Fingers turn this knob to let a little air into a vacuum pump. It drives a screwed valve spindle and must stay where it is set.

Datum: seat of the valve body, z outward along the spindle.

- Spindle: knurled shank, 6 mm diameter, from z = 19 to 25. The knob must never come off it.
- The spindle rises 1 mm a turn for two turns.
- Valve body: hexagon 17 mm across flats up to z = 4.5, then a 13 mm stem up to z = 17. Air enters a hole in the stem at z = 6.5 and must reach it at every setting.
- An O-ring of 1.5 mm cord sits in the stem at z = 13, in a groove with an 11.4 mm floor. The knob must rub on it throughout the travel.
- Oily hands, body up to 90 °C.
- 1,000 a year.

The grip, the hub and the friction surface can all come from one moulding, so I use PA6. It stands oil and 90 °C, and it yields enough for a knurled shank to bite.

The hub bore is 5.9 mm for the 6 mm shank, so it is pressed on, and holds it over about 5.5 mm. Round the hub, an open ring 2 mm wide keeps that wall at 1.8 mm instead of a solid lump.

The skirt starts at z = 5.5, which leaves 1 mm above the hexagon for air even when the valve is shut. Its bore is about 13.9 mm at the O-ring and squeezes the cord by some 18%. The bore flares only near the mouth, below the ring's position at full opening, so the friction lasts through both turns. The wider mouth also leads the knob over the ring.

The grip is 22.5 mm across and 10 mm high, with 24 flutes for oily fingers. Its wall is the thickest, about 4.4 mm, and sets the cooling time. A shallow cross marks the crown.

The model, in build123d:

```python
"""Ballast knob. Its z = 0 is the skirt's mouth, at z = 5.5 from the seat of the valve body when shut."""

from build123d import *

UP = (Align.CENTER, Align.CENTER, Align.MIN)
CUT = Mode.SUBTRACT
SHANK_D = 6
SHANK_Z = 19
KNOB_Z, KNOB_H, KNOB_D, GRIP_D, GRIP_H, RIBS = 5.5, 22.5, 19.5, 22.5, 10, 24
CROWN_H, CROSS = 0.8, (18, 0.8, 0.3)


def turned(profile):
    """A body of revolution from (radius, z) corners."""
    with BuildPart() as body:
        with BuildSketch(Plane.XZ):
            Polygon(*profile, align=None)
        revolve()
    return body.part


step, hub, roof = KNOB_H - GRIP_H, SHANK_Z - KNOB_Z, KNOB_H - 2.5
seat = SHANK_D / 2 - 0.05
with BuildPart() as knob:
    add(turned([(7.6, 0), (KNOB_D / 2 - 1, 0), (KNOB_D / 2 - 0.2, 0.8), (KNOB_D / 2, step), (GRIP_D / 2, step),
                (GRIP_D / 2 - 0.2, KNOB_H - 1.5), (GRIP_D / 2 - 1.2, KNOB_H - CROWN_H), (GRIP_D / 2 - 1.4, KNOB_H), (0, KNOB_H),
                (0, roof), (seat, roof), (seat, hub), (4.7, hub), (4.8, roof), (6.8, roof), (6.95, 5), (7.5, 3.5)]))
    with Locations((0, 0, step)):  # flutes between the ribs
        with PolarLocations(GRIP_D / 2, RIBS, 180 / RIBS):
            Cone(0.7, 0.95, GRIP_H, align=UP, mode=CUT)
    with BuildSketch(Plane.XY.offset(KNOB_H)):  # cross in the crown
        for angle in (0, 90):
            Rectangle(*CROSS[:2], rotation=angle)
    extrude(amount=-CROSS[2], taper=20, mode=CUT)

result = knob.part
```
